Inside a paint-spraying cup that spins at 70,000 rpm, this part takes the jet of paint from a fixed tube and spreads it evenly over the cup's floor. All depths run back from the cup's rim. The cup has a seat face at 11 mm, 16 to 20 mm across, and behind it an M16 × 1 internal thread to 18 mm. The feed tube, 4.6 mm outside, ends on the axis at 13 mm and delivers up to 200 ml/min of waterborne paint. No paint may run back along the tube into the shaft. The part comes out for cleaning, and 20 are needed a year.

Paint must turn from the axis to the cup's floor without escaping backwards. The front is closed, with a splash face 6 mm ahead of the tube's tip, and eight 1.5 mm radial ports throw the paint out evenly. Behind the tip the 8 mm chamber narrows to a 6.5 mm weir. Spinning paint lies against the chamber wall and cannot climb that lip, so it leaves by the ports; the tube still passes with 0.95 mm all round.

A 19.5 mm shoulder stops on the cup's seat, and the M16 × 1 thread behind it holds the part. Two 2 mm holes in the front take a pin spanner. Acetal is light, and paint washes off it. At the 23 mm front flange the speed is 84 m/s, so 1,410 × 84² gives about 10 MPa, well below its strength. It is turned and recessed ahead of the weir, then drilled in a jig so that the ports stay evenly spaced for balance.

The thread alone would not centre the part, for the play of an M16 × 1 thread can leave its 4.5 g about 0.15 mm off the axis: 0.0045 × 0.00015 × 7,330² gives about 36 N turning with the spindle, far too much for a balanced cup. So its tail runs back to 20 mm, with the 6.5 mm hole carried through: a 14.6 mm neck to 18 mm, then a pilot that is a light push fit in the cup's 15 mm bore, which lies behind the thread from 18 to 20.5 mm. The cup's designer is asked to hold that bore to H7, true to the cup's axis, and to open the core of the cup's thread to 15.1 mm to let the pilot pass.

CAD program (CadQuery, mm):

```python
"""Distributor."""

from math import radians, tan
import cadquery as cq

DRILL_POINT = 118

CUP_SEAT = 11
SPLASH_D, SPLASH_FACE = 8, 7
WEIR_D, WEIR_FRONT = 6.5, 14.5  # a weir behind the feed tube's tip turns the paint forward, to the ports
CENTRING_D, CENTRING_FRONT, CENTRING_END = 15, 18, 20  # a pilot, a light push fit in the cup's bore behind the thread, whose play it takes up

DISTRIBUTOR = [
    (0, 4.5), (23 / 2 - 0.5, 4.5), (23 / 2, 4.5 + 0.5), (23 / 2, 6.5),
    (19.5 / 2, 6.5), (19.5 / 2, CUP_SEAT), (14.6 / 2, CUP_SEAT), (14.6 / 2, 12.5),
    (16 / 2, 12.5), (16 / 2, 16.5 - 0.5), (16 / 2 - 0.5, 16.5),
    (14.6 / 2, 16.5), (14.6 / 2, CENTRING_FRONT), (CENTRING_D / 2, CENTRING_FRONT),
    (CENTRING_D / 2, CENTRING_END - 0.3), (CENTRING_D / 2 - 0.3, CENTRING_END),
    (WEIR_D / 2, CENTRING_END), (WEIR_D / 2, WEIR_FRONT),
    (SPLASH_D / 2, WEIR_FRONT), (SPLASH_D / 2, SPLASH_FACE), (0, SPLASH_FACE),
]
KEY_D, KEY_DEPTH = 2, 2  # for a pin spanner
PORT_D, PORT_DEPTH = 1.5, 6.4

result = cq.Workplane("XZ").polyline(DISTRIBUTOR).close().revolve(360)

key_point = KEY_D / 2 / tan(radians(DRILL_POINT / 2))
key = (
    cq.Workplane("XZ")
    .polyline([(0, 0), (KEY_D / 2, 0), (KEY_D / 2, KEY_DEPTH), (0, KEY_DEPTH + key_point)])
    .close()
    .revolve(360)
    .translate((7, 0, 4.5))
)
for k in range(2):
    result = result.cut(key.rotate((0, 0, 0), (0, 0, 1), 22.5 + k * 180))

port = cq.Workplane("YZ", origin=(9.75 - PORT_DEPTH, 0, 8.7)).circle(PORT_D / 2).extrude(PORT_DEPTH)
for k in range(8):
    result = result.cut(port.rotate((0, 0, 0), (0, 0, 1), k * 45))
```
